The rover's 3.3 kg battery stands in a metal tray and must not knock against it on rough ground. It is lowered in from above.

The battery's long sides are 180 mm wide. In front of and behind it the tray has an upright lip, 2 mm from the battery's face. Measured up from the tray's floor, the lip's flat face runs from 2 mm, where the bend ends, to 23.5 mm. It is as wide as the battery.

Fill those two gaps with something that takes up the battery's size tolerance and passes a shock of 3 g, about 97 N, into one lip. It must stay in place when the battery is changed. The hull is dry but dusty, 0 to 35 °C outside. One piece per lip: two a year.

The gap is only 2 mm, and it has to stay filled although batteries vary. A 3 mm foam pad does that: it is squeezed by a third when the battery is in. Self-adhesive sheet stays on the lip, and laser cutting suits two pieces without a die.

The pad is 160 x 18 mm. Set midway on the lip, it starts 1.5 mm above the bend and ends 2 mm below the upper edge, so it lies flat. Its upper edge stands 1 mm into the battery's way, so the battery has to be eased in. It stops 10 mm short of the battery's corners at either end, and its own corners are rounded to 1.5 mm.

In a 3 g shock the pressure is 97 / (160 x 18) = 0.034 MPa. The foam's grade must carry that without closing up completely.

The part in build123d (millimetres):

```python
"""Lip pad, drawn flat: x along the lip, y up, z from the lip toward the battery.

The origin is the middle of the glued face, 12.5 mm above the tray's floor.
"""

import math
from build123d import *

Z = Vector(0, 0, 1)


def sin(angle):
    return math.sin(math.radians(angle))


def tan(angle):
    return math.tan(math.radians(angle))


BATTERY_SIZE = (180, 150, 115)
PAD_T = 3
TRAY_LIP = 25  # from the tray's underside, 1.5 below its floor


def outline(points):
    """A flat face through (x, y) or (x, y, corner radius) points."""
    runs = []
    for k, point in enumerate(points):
        here, radius = Vector(*point[:2]), point[2] if len(point) > 2 else 0
        back, on = ((Vector(*points[i % len(points)][:2]) - here).normalized() for i in (k - 1, k + 1))
        half = back.get_angle(on) / 2
        reach = radius / tan(half)
        runs.append([here + back * reach, here + (back + on).normalized() * (radius / sin(half) - radius), here + on * reach] if radius else [here])
    edges = []
    for run, following in zip(runs, runs[1:] + runs[:1]):
        edges += [Edge.make_three_point_arc(*run)] if len(run) > 1 else []
        edges += [Edge.make_line(run[-1], following[0])] if (run[-1] - following[0]).length > 1e-6 else []
    face = Face(Wire(edges))
    return face if face.normal_at().Z > 0 else -face


def along_z(face, start, end, mode=Mode.ADD):
    extrude(Plane.XY.offset(start) * face, end - start, dir=Z, mode=mode)


def panel(u0, u1, v0, v1, radius=0):
    return outline([(u0, v0, radius), (u1, v0, radius), (u1, v1, radius), (u0, v1, radius)])


size = (BATTERY_SIZE[0] - 20, TRAY_LIP - 7, PAD_T)

with BuildPart() as pad:
    along_z(panel(-size[0] / 2, size[0] / 2, -size[1] / 2, size[1] / 2, 1.5), 0, size[2])

result = pad.part
```
